The handwheel of a gate valve turns a spindle that stays at one height. A nut on it carries the valve stem up and down. Heights are from the top face of the stem's head, on the common axis.

- Spindle: stainless, Tr16 x 2 left-hand.
- Stem head: 44 mm across, with four M4 threads, 11 mm deep, on a 35 mm circle at 45° to the key. The stem must be centred on the spindle.
- Travel: 33 mm. When shut, the nut's underside meets a 19 mm collar at height 0. When open, its top meets a 20 mm shoulder, which stands at 54 mm in the shut position.
- Key: screwed on by one M4 at 16.8 mm height, seated 24 mm from the axis. It takes 5 N·m.
- Housing bore: 52 mm. Air must get past the nut.
- Thrust: up to 4 kN if forced, and 2.2 kN on either stop.
- In air, greased, up to 130 °C, for 40,000 cycles.
- 800 a year.

Forty thousand cycles on a stainless spindle call for a nut of another metal, so it is turned from CuSn12 bronze.

The stops and the stroke leave 54 − 33 = 21 mm of height. With chamfered mouths that gives about nine full turns of thread, and the forced load presses its flanks with 4,000/(π × 15 × 1 × 9.2) = 9 MPa. The mouths open to 16.6 mm, so the 19 mm stop collar bears on a ring of 67 mm², at 2,200/67 = 33 MPa.

A 2 mm skirt of 44.05 mm bore fits over the stem's head and centres it; the four M4 screws, with sunk heads, only have to clamp. The outside is 51.8 mm, free to slide in the housing.

One side is cut flat at 24 mm from the axis. The key seats there, and air passes through the gap. Its M4 hole is 12 mm deep and ends 3.7 mm short of the nut's own thread.

The part in FreeCAD (millimetres):

```python
"""Drive nut."""

from math import acos, cos, degrees, hypot, radians, sin, tan

import FreeCAD as App
import Part
from FreeCAD import Vector

CAP_SEATS = {4: (4.5, 8, 4.4), 5: (5.5, 9.5, 5), 6: (6.6, 11, 6)}  # ISO 4762: hole, counterbore, its depth
FLANGE_D = 152
PORT_Z = FLANGE_D / 2
LUG_UP = 67
PIVOT_X = -21
PIVOT_Z = 273
ARM, CRANK, CRANK_ANGLE = 75, 25, 25
LINK = 57
LEAD = 2
THREAD_ANGLE = 30
ROOT_W = 0.7
NUT_BORE = 14
NUT_ROOT = 16.5
NUT_D, NUT_H, NUT_SKIRT, POINTER_SEAT, POINTER_DEEP = 51.8, 21, 2, 24, 12
STEM_L = 78
HEAD_D = 44
HEAD_T = 14
HEAD_CIRCLE = 35
POINTER_Z = 362


def polar(r, angle):
    return r * cos(radians(angle)), r * sin(radians(angle))


def circle_of(d, count, start=0):
    return [polar(d / 2, start + 360 * k / count) for k in range(count)]


SPAN = hypot(PIVOT_X, PIVOT_Z - PORT_Z - LUG_UP)
ARM_ANGLE = degrees(acos((ARM**2 + SPAN**2 - LINK**2) / (2 * ARM * SPAN)) - acos(-PIVOT_X / SPAN))
STEM_Z = round(PIVOT_Z + polar(CRANK, ARM_ANGLE + CRANK_ANGLE)[1], 1)
NUT_Z = STEM_Z + STEM_L + HEAD_T
NUT_SCREWS = circle_of(HEAD_CIRCLE, 4, 45)


def cap_seat(size):
    hole, seat, deep = CAP_SEATS[size]
    return hole / 2, seat / 2, deep


def thread_groove(root, mouth):
    """One turn of the left-hand groove between two diameters, from z = 0 on +x."""
    wide = ROOT_W + abs(mouth - root) * tan(radians(THREAD_ANGLE / 2))
    corners = [(root, -ROOT_W / 2), (mouth, -wide / 2), (mouth, wide / 2), (root, ROOT_W / 2)]
    section = Part.makePolygon([Vector(d / 2, 0, z) for d, z in corners + corners[:1]])
    helix = Part.makeHelix(LEAD, LEAD, root / 2, 0, True)
    return Part.Wire(helix).makePipeShell([section], True, True)


NUT_MOUTH = (NUT_ROOT - NUT_BORE) / 2 + 0.05

nut = Part.makeCylinder(NUT_D / 2, NUT_H + NUT_SKIRT, Vector(0, 0, -NUT_SKIRT))
nut = nut.makeChamfer(1, [e for e in nut.Edges if isinstance(e.Curve, Part.Circle)])
# the skirt centres it on the stem's head
nut = nut.cut(Part.makeCylinder((HEAD_D + 0.05) / 2, NUT_SKIRT, Vector(0, 0, -NUT_SKIRT)))
nut = nut.cut(Part.makeCylinder(NUT_BORE / 2, NUT_H))
nut = nut.cut(Part.makeCone(NUT_BORE / 2 + NUT_MOUTH, NUT_BORE / 2, NUT_MOUTH))
nut = nut.cut(Part.makeCone(NUT_BORE / 2, NUT_BORE / 2 + NUT_MOUTH, NUT_MOUTH, Vector(0, 0, NUT_H - NUT_MOUTH)))

groove = thread_groove(NUT_ROOT, NUT_BORE - 1)
for z in range(-LEAD // 2, NUT_H + LEAD, LEAD):
    nut = nut.cut(groove.translated(Vector(0, 0, z)))

hole_r, seat_r, seat_deep = cap_seat(4)
for x, y in NUT_SCREWS:
    nut = nut.cut(Part.makeCylinder(hole_r, NUT_H + NUT_SKIRT, Vector(x, y, -NUT_SKIRT)))
    nut = nut.cut(Part.makeCylinder(seat_r, seat_deep, Vector(x, y, NUT_H - seat_deep)))

# seats the key (POINTER in the names above), and lets air past the nut
nut = nut.cut(Part.makeBox(NUT_D / 2, NUT_D, NUT_H + NUT_SKIRT, Vector(POINTER_SEAT, -NUT_D / 2, -NUT_SKIRT)))
nut = nut.cut(Part.makeCylinder(4 / 2, POINTER_DEEP, Vector(POINTER_SEAT, 0, POINTER_Z - NUT_Z), Vector(-1, 0, 0)))

result = nut
Part.show(result)
```
